- A sheet of the iron core under a servo motor's magnets. The core is 80 mm long, in four packs of 20 mm; 64,000 sheets a year.
- Shaft: straight-knurled seat, 14.04 mm across. The packs are pressed on one at a time.
- Magnets: six shells round each pack, 2.5 mm thick, 19.5 mm long, each covering 50° of a 60° pitch. Their inner radius is 12.83 mm with 0.03 mm of glue under them. They are placed by hand.
- Each pack stands 5° past the one before it.
- Torque: 3.3 N m at the peak, both ways.
- Speed: up to 5,600 rpm; a bandage holds the magnets down.
- The magnets' outside must run true to the shaft, in a gap of 0.4 mm.

The core locates the magnets, so bore and outline must be concentric. A compound die cuts both in one stroke, and 64,000 sheets a year pay for it. The sheet is M400-50A, 0.5 mm thick; 40 bonded together make a pack.

The outline is 25.6 mm across, which leaves the 0.03 mm for glue. Six nibs, 2.1 mm wide and 0.8 high, stand in the 10° gaps between shells. A gap is 2.24 mm wide at the core, so each shell has about 0.07 mm of play a side: enough to drop in by hand, too little to upset the pole spacing.

The nibs also take torque if the glue fails: 3.3 N m at 13.2 mm is 250 N, or about 10 N for each of 24 magnets. With the 5° stagger, the next pack's nibs lie across the magnets' ends and stop them from creeping along the shaft.

The model, in CadQuery:

```python
"""Rotor lamination. Each magnet lies between two nibs, with 0.07 mm of play a side."""

import cadquery as cq

SHEET = 0.5
POLES = 6
CORE_D = 25.6
MAGNET_ARC = 50
POLE_PITCH = 360 / POLES
NIB_W, NIB_H, NIB_R, NIB_ANGLE = 2.1, 0.8, 0.25, (MAGNET_ARC + POLE_PITCH) / 2
CORE_SEAT_D = 14

nibs = (
    cq.Workplane("XY")
    .polarArray(CORE_D / 2, NIB_ANGLE, 360, POLES)
    .box(2 * NIB_H, NIB_W, SHEET, centered=(True, True, False))
    .edges("|Z")
    .fillet(NIB_R)
)

lamination = (
    cq.Workplane("XY")
    .circle(CORE_D / 2)
    .circle(CORE_SEAT_D / 2)
    .extrude(SHEET)
    .union(nibs)
)

result = lamination
```
